Close the front end of the robot's body, and carry what looks or bolts through it.

Heights are from the floor, widths from the middle. The body is a folded 3 mm deck with skirts: top at 316 mm, flat to 330 each side, then sloping to 355 at a height of 261, and straight down, at this end to 135. Its folds have a 7 mm outer radius. A hood's 2 mm face stands on this piece's top edge, flush with its front, to 143 each side; behind it the deck's top is cut away to 136 each side. A bumper stands in front, with its top at 130 mm, and moves in under this piece when it is hit.

Three sensor bezels of 72 × 42 mm look through, centred at a height of 209. The outer two lie flat at 64 mm each side; the middle one stands upright. Their holder takes M8 screws at 134 mm each side, same height. A scanner's bracket behind takes M8 screws at 122 mm each side, at a height of 303.

The bumper takes the knocks. Water drips on the outside, and people brush past the edges. 25 a year.

With the bumper in front, this plate carries only the sensors, part of the scanner's bracket and the foot of the hood's face. A flat sheet of 2 mm DC01 is enough. The laser cuts its outline and all openings in one go, and it is then welded to the deck's end and, where the deck's top is cut away, to the hood's face, so that no water gets in between them. It is painted with the body.

The outline follows the deck's outside. Its corners have the folds' 7 mm radius, so the seam runs round the folds without a step. At the two lower corners the skirts end square, and stand up to 2.9 mm past the rounding; they are ground flush after welding. The lower edge runs straight at 135 mm, 5 mm above the bumper's top. No part or cable passes there, so it has no notch: one 8 mm deep would only open the gap over the bumper from 5 to 13 mm.

The three windows are 73 × 43 mm, which leaves 0.5 mm round each bezel. Even the upright one stops well short of its neighbours: 36.5 + 21.5 = 58 mm of the 64 mm between centres, so 6 mm of sheet remains. Four 9 mm holes take the M8 screws. The cut edges, but for those of the screw holes, are broken by 0.3 mm, for hands and for paint.

The model, in CadQuery:

```python
"""Nose plate."""

import cadquery as cq

SIDES = (1, -1)
CLEAR = {3: 3.4, 4: 4.5, 5: 5.5, 6: 6.6, 8: 9, 10: 11, 12: 13.5}
SKIN = 2
EDGE_BREAK = 0.3  # large sheet's open cut edges are brushed to this chamfer
DECK_Z = 316
SKIRT_X = 355
CHAMFER_X, CHAMFER_Z = 330, 261
NOSE_Z = 135
NOSE_SCREWS = ((-122, 303), (122, 303), (0, 331))
BEZEL_Z = 209
BEZEL_L = 72
BEZEL_W = 42
BEZEL_X = 64
BEZEL_SCREW_X = 134


def both_halves(points):
    """A symmetric outline from its +x half, which runs away from the middle line and back."""
    return [*points, *[(-x, y) for x, y in reversed(points)]]


BODY_END = [(SKIRT_X, NOSE_Z), (SKIRT_X, CHAMFER_Z), (CHAMFER_X, DECK_Z)]

windows = (
    cq.Workplane("XZ")
    .pushPoints([(s * BEZEL_X, BEZEL_Z) for s in SIDES])
    .rect(BEZEL_L + 1, BEZEL_W + 1)
    .moveTo(0, BEZEL_Z)
    .rect(BEZEL_W + 1, BEZEL_L + 1)
    .extrude(-SKIN)
    .edges("|Y")
    .fillet(3)
)

screw_holes = (
    cq.Workplane("XZ")
    .pushPoints([*NOSE_SCREWS[:2], *[(s * BEZEL_SCREW_X, BEZEL_Z) for s in SIDES]])
    .circle(CLEAR[8] / 2)
    .extrude(-SKIN)
)

plate = (
    cq.Workplane("XZ")
    .polyline(both_halves(BODY_END))
    .close()
    .extrude(-SKIN)
    .edges("|Y")
    .fillet(7)
    .cut(windows)
    .faces("|Y")
    .edges()
    .chamfer(EDGE_BREAK)
    .cut(screw_holes)
)

result = plate
```
